- A robot's turning column has to find its zero angle against the fixed base. This part is the fixed mark.
- It stands on a machined face of the base, 434 mm from the turning axis. The face has a reamed 16 mm hole, which goes through the 12 mm wall.
- Above it, in the column, hangs a gauge with a sprung, pointed pin 4 mm thick. At rest the tip is 130 mm above the face; a probe pushes it up to 6 mm further down. At zero the pin stands over the hole's centre and crosses the mark sideways.
- The column's underside passes 143 mm above the face.
- Toward the turning axis, a sloping plastic skirt comes within 11.5 mm of the hole's centre.
- Load: only the pin's spring. Workshop dust and splashes.
- Yearly need: 1,500.

The pin needs a groove that it falls into at one angle only, close under its tip. I make the post 129 mm high, so the resting tip clears it by 1 mm and the column by 14 mm. A 90° V-notch, 2 mm deep, is cut across the top. The pin reaches its floor after 3 mm, half of the probe's stroke. The notch runs 10 mm at full depth, across the pin's path, so an error in radius hardly matters but an error in angle shows. At 434 mm, 0.1 mm sideways is 0.013°.

The body is 20 mm, which leaves about 1.5 mm to the skirt, and bright C45 bar of that size needs no turning outside. The foot is turned to 16.04 mm over 11 mm and pressed into the reamed hole, where nothing can work loose and shift the zero. Its shoulder on the machined face sets the height. Nothing in the round foot sets the notch's direction, so the notch is pointed at the turning axis before the post is pressed in: 5° off, an error of 1 mm in radius would pass for 0.09 mm sideways.

CAD program (CadQuery, mm):

```python
"""Zero post."""

import cadquery as cq

TIGHT = 0.04
SHORT_REACH = 30
PORCH_H = 172
A1_GAUGE_Z = 330  # the gauge's seat in the column, over this post; measured from the base's underside
ZERO_POST_FACE_Z, ZERO_POST_D, ZERO_POST_FOOT = PORCH_H - 2, 20, (16, 11)
ZERO_POST_HIGH = A1_GAUGE_Z - SHORT_REACH - 1 - ZERO_POST_FACE_Z
EDGE = 0.5


def notch(z, length, depth=2):
    """The V-notch, along x, into which a gauge's pin drops at the zero of an axis."""
    tool = (
        cq.Workplane("YZ", origin=(-length / 2, 0, z))
        .polyline([(0, -depth), (depth + 1, 1), (-depth - 1, 1)])
        .close()
        .extrude(length)
    )
    for end in (-length / 2, length / 2):
        tool = tool.union(
            cq.Workplane("YZ", origin=(end, 0, z))
            .polyline([(0, -depth), (depth + 1, 1), (0, 1)])
            .close()
            .revolve(360, (0, 0, 0), (0, 1, 0))
        )
    return tool


foot_r, foot_long = (ZERO_POST_FOOT[0] + TIGHT) / 2, ZERO_POST_FOOT[1]
r = ZERO_POST_D / 2

# The section of the post, with chamfered ends
post = (
    cq.Workplane("XZ")
    .polyline([
        (0, -foot_long),
        (foot_r - EDGE, -foot_long),
        (foot_r, -foot_long + EDGE),
        (foot_r, 0),
        (r, 0),
        (r, ZERO_POST_HIGH - EDGE),
        (r - EDGE, ZERO_POST_HIGH),
        (0, ZERO_POST_HIGH),
    ])
    .close()
    .revolve(360, (0, 0, 0), (0, 1, 0))
)

result = post.cut(notch(ZERO_POST_HIGH, 10))
```
